A toy tank's swinging arm is an open tray of gears, with a driven wheel at each end. This piece closes the tray and carries the outer ends of both wheel shafts. Distances run from the pivot axis along the arm, and outward from the tray's rim.

- The tray is 17.2 mm wide, with hexagonal ends 23.2 mm over corners at 0 and 52.8 mm.
- Shaft journals, 7 mm across, at 0 and 52.8 mm, reach 6.7 mm out. The wheel hubs begin at 6.8 mm.
- A 9 mm shoulder on each shaft lies just inside the rim. The one at 52.8 mm passes on a wheel pull of 90 N.
- Three 2 mm gear pins at 13.2, 26.4 and 39.6 mm stand 0.9 mm out. Their spacing may be 0.2 mm off.
- The tray has pilots for 2 mm screws at (19.8, 6.9), (33, −6.9) and (63.2, 0).
- Away from the shafts, the wheels' rollers sweep 4.7 mm out.
- 200,000 a year, assembled by hand.

This is a flat lid with two bearings, so I mould it in ABS with a 2.5 mm plate. That stays well inside the rollers' 4.7 mm.

A plate that thin is no bearing. Round each shaft a 10 mm boss rises to 6.5 mm, which gives a long bore, 7.2 mm across, and stops 0.3 mm short of the wheel hub. The bore tapers slightly for the mould.

The 9 mm shoulder bears on a ring about 15 mm² in area round the chamfered bore, so 90 N gives some 6 MPa. It is bending that sets the plate's thickness. The end screw takes 65 N and the other two 13 N each, which bends the plate beside the boss with 540 N·mm; 18 mm wide and 1.4 mm thick, it would see over 90 MPa there, and ABS yields at about 40. At 2.5 mm it sees 29 MPa.

The pins can't all have round seats if their spacing varies. The middle one has a 2.04 mm hole; the outer two enter slots along the arm with 0.25 mm of float each way. The plate leaves a floor of 1.55 mm over these blind seats. Three 2.2 mm screw holes sit in small ears, clear of the gears. On the plate's face the screw heads, 1.7 mm high, would pass the rollers by only 0.5 mm, which the wheels' play could use up. So I sink them to a seat 1.4 mm above the rim: they clear the rollers by 1.6 mm, and the 6 mm screws reach 4.6 mm into the tray instead of 3.5 mm.

The part in build123d (millimetres):

```python
"""Arm cover. X runs along the arm from the pivot axis, and Z outward; the tray's rim lies at z = 51.4."""

import math
from build123d import *

DRAFT = 1.0
SMALL_HOLE = 2.2
SMALL_BOSS = 4.2
PIN_SLIP, PIN_FLOAT = 2.04, 0.25  # the seat of a pin's other end, and how far a slotted one reaches each way
RUN = 0.2
MODULE = 0.6
Z_PINION = 10
Z_TRAIN = 43
Z_ARM = 22
Z_CROSS = 12
SHIFT, SHIFTED = 0.3, (Z_PINION, Z_CROSS, Z_TRAIN)  # profile shift, and the gears that have it


def centres(a, b, module=MODULE):
    """Centre distance of two gears."""
    return module * sum(count / 2 + 0.95 * SHIFT * (count in SHIFTED) for count in (a, b)) + 0.01 * (a in SHIFTED or b in SHIFTED)


def toward(point, distance, angle):
    return point[0] + distance * math.cos(math.radians(angle)), point[1] + distance * math.sin(math.radians(angle))


ARM_STEP = centres(Z_ARM, Z_ARM)
ARM_L = 4 * ARM_STEP
WHEEL_HUB_X = 58.2
ARM_RIM = 51.4
ARM_FACE, ARM_TOP = 52.8, 53.9  # the seat of the screws' heads, and the plate's outer face: 2.5 thick, for the wheel's pull
ARM_W = 17.2
ARM_HEX_R = 11.8
ARM_JOURNAL = 7
ARM_IDLERS = [(k * ARM_STEP, 0) for k in (1, 2, 3)]
ARM_SCREWS = [(1.5 * ARM_STEP, 6.9), (2.5 * ARM_STEP, -6.9), (ARM_L + 10.4, 0)]


def slope(degrees):
    return math.tan(math.radians(degrees))


def rect(x0, x1, y0, y1):
    return [(x0, y0), (x1, y0), (x1, y1), (x0, y1)]


def grown(corners, by):
    """A polygon with each side moved outward."""
    sense = math.copysign(1, sum(a[0] * b[1] - a[1] * b[0] for a, b in zip(corners, corners[1:] + corners[:1])))
    out = []
    for a, p, b in zip(corners[-1:] + corners[:-1], corners, corners[1:] + corners[:1]):
        u, v = (Vector(p) - Vector(a)).normalized(), (Vector(b) - Vector(p)).normalized()
        k = sense * by / (1 + u.dot(v))
        out.append((p[0] + k * (u.Y + v.Y), p[1] - k * (u.X + v.X)))
    return out


def between(a, b):
    """The solid with flat sides between two polygons in space."""
    faces = [a, b] + [[a[k - 1], a[k], b[k], b[k - 1]] for k in range(len(a))]
    return Solid(Shell([Face(Wire.make_polygon(f)) for f in faces]))


def band(circles, by, z):
    """The outline of a band drawn tight round circles (x, y, r), taken anticlockwise."""
    ways = [math.degrees(math.atan2(b[1] - a[1], b[0] - a[0]) - math.acos((a[2] - b[2]) / math.dist(a[:2], b[:2]))) for a, b in zip(circles, circles[1:] + circles[:1])]
    on = lambda c, way: (*toward(c, c[2] + by, way), z)
    edges = []
    for k, c in enumerate(circles):
        a, b = ways[k - 1], ways[k]
        edges += [Edge.make_three_point_arc(on(c, a), on(c, a + (b - a) % 360 / 2), on(c, b)), Edge.make_line(on(c, b), on(circles[(k + 1) % len(circles)], b))]
    return Wire(edges)


def pad(outline, z0, z1, by=0, draft=DRAFT):
    """A drafted pad or pocket: the outline (corners, or circles to wrap) lies at z0, and it narrows toward z1."""
    end = by - abs(z1 - z0) * slope(draft)
    if len(outline[0]) == 3:
        return Solid.make_loft([band(outline, by, z0), band(outline, end, z1)], ruled=True)
    return between([(*p, z0) for p in grown(outline, by)], [(*p, z1) for p in grown(outline, end)])


def posts(places, d, z0, z1, draft=0.6):
    """Round bosses or holes, d across at z0, narrowing toward z1."""
    planes = [Plane((*p, z0), z_dir=(0, 0, z1 - z0)) for p in places]
    high = abs(z1 - z0)
    return [Solid.make_cone(d / 2, d / 2 - high * slope(draft), high, p) if draft else Solid.make_cylinder(d / 2, high, p) for p in planes]


def bores(places, d, z0, z1):
    """Pin holes and seats, without draft."""
    return posts(places, d, z0, z1, 0)


def listed(things):
    return [s for t in things for s in (listed(t) if isinstance(t, (list, tuple)) else t.solids())]


def join(*solids):
    add(listed(solids))


def cut(*solids):
    add(listed(solids), mode=Mode.SUBTRACT)


def lead_in(places, d, z, way=1, size=0.3):
    """The chamfer at the mouth z of holes that run down from it (way 1) or up (way -1)."""
    return posts(places, d + 2 * size + 0.2, z + 0.1 * way, z - (size + 0.1) * way, 45)


def pin_slots(places, datum, z0, z1, lead=0.3):
    """Seats for the free ends of pins, from their mouths at z0: round at the datum, and elsewhere slots that point at it, so that all pins go in at once."""
    way = math.copysign(1, z0 - z1)
    seats = [bores([datum], PIN_SLIP, z0 + way, z1), lead_in([datum], PIN_SLIP, z0, way, lead)]
    for at in places:
        if at != datum:
            angle = math.degrees(math.atan2(at[1] - datum[1], at[0] - datum[0]))
            slot = [(*toward(at, s * PIN_FLOAT, angle), PIN_SLIP / 2) for s in (-1, 1)]
            seats += [pad(slot, z0 + way, z1, draft=0), pad(slot, z0 + 0.1 * way, z0 - (lead + 0.1) * way, lead + 0.1, 45)]
    return seats


def arm_ends(by=0):
    """The two hexagons with rounded corners."""
    return [[(*toward((x, 0), ARM_HEX_R - 1.7, 60 * k + 30), 1.5 + by) for k in range(6)] for x in (0, ARM_L)]


def arm_shank(by=0):
    return rect(0, ARM_L, -ARM_W / 2 - by, ARM_W / 2 + by)


ARM_PIN_Z = 46.3
ARM_PIN_L = 6

ends = [(0, 0), (ARM_L, 0)]
with BuildPart() as cover:
    join([pad(o, ARM_RIM, ARM_TOP) for o in arm_ends()], pad(arm_shank(), ARM_RIM, ARM_TOP), posts(ARM_SCREWS, SMALL_BOSS + 2.2, ARM_RIM, ARM_TOP))
    join(posts(ends, ARM_JOURNAL + 3, ARM_TOP, WHEEL_HUB_X - 0.3))
    cut(posts(ARM_SCREWS, SMALL_BOSS + 0.1, ARM_TOP + 0.1, ARM_FACE))  # sinks the screws' heads, clear of the rollers
    cut(posts(ends, ARM_JOURNAL + RUN, ARM_RIM, WHEEL_HUB_X), lead_in(ends, ARM_JOURNAL + RUN, ARM_RIM, -1), bores(ARM_SCREWS, SMALL_HOLE, 49, 54))
    cut(pin_slots(ARM_IDLERS, ARM_IDLERS[1], ARM_RIM, ARM_PIN_Z + ARM_PIN_L + 0.05, 0.2))

result = cover.part
```
